- Fixed end stop, for both ends of travel, in the lift of a combat robot's scoop.
- Mounts on the outer face of an upright 8 mm aluminium plate, straight below the pivot. Datum: pivot axis and that face.
- Carries two polyurethane pads, 34 × 13 × 6 mm, one on each side.
- Two moving dogs reach from 41 to 76 mm radius. Each must land flat on its pad, with the pad's outer face on a plane through the pivot axis, 22.5 degrees to either side of straight down.
- Push on a pad, centred at 59 mm radius: 1.5 kN in normal use, 6.1 kN if a limit switch fails.
- A gear turns 16.2 mm out from the plate. A hub turns inside 38 mm radius, and switches begin at 82 mm.
- Quantity: 1.

Both pads go on one wedge-shaped block, so a single piece fixes both ends of travel. Its sides lie 6 mm inside the two landing planes, which leaves exactly the pads' thickness. The block tapers from 50 mm wide at the bottom to 21 mm at the top and keeps between the hub and the switches.

It is laser-cut from 15 mm 6061 plate. That backs the full 13 mm of the pads and leaves 1.2 mm to the gear.

Two M8 threads, 18 mm apart, take screws from behind the plate, so nothing stands out toward the gear. They sit 64 mm below the pivot, because 59 / cos 22.5° = 64: a push on either pad then runs through the midpoint between the screws and doesn't twist the block. Even at 6.1 kN each screw takes only about 3.1 kN in shear.

The part in CadQuery (millimetres):

```python
"""Stop block."""

import math

import cadquery as cq

STOP_FACE, STOP_T, STOP_REACH = 22.5, 15, (42, 80)  # the block: half the angle between its pads, thickness, and radii about the pivot
STOP_SCREW_R, STOP_SCREW_PITCH = 64, 18
PAD_T = 6


def corner(way, radius):
    """The block's corner on that side, set back from the stop face by the pad."""
    angle = math.radians(STOP_FACE)
    return (
        way * (radius * math.sin(angle) - PAD_T * math.cos(angle)),
        -radius * math.cos(angle) - PAD_T * math.sin(angle),
    )


near, far = STOP_REACH
corners = [corner(way, radius) for way, radius in ((-1, near), (-1, far), (1, far), (1, near))]
block = (
    cq.Workplane("XY")
    .polyline(corners)
    .close()
    .extrude(STOP_T)
    .faces(">Z")
    .workplane(origin=(0, 0, 0))
    .pushPoints([(way * STOP_SCREW_PITCH / 2, -STOP_SCREW_R) for way in (-1, 1)])
    .hole(8)
)

result = block
```
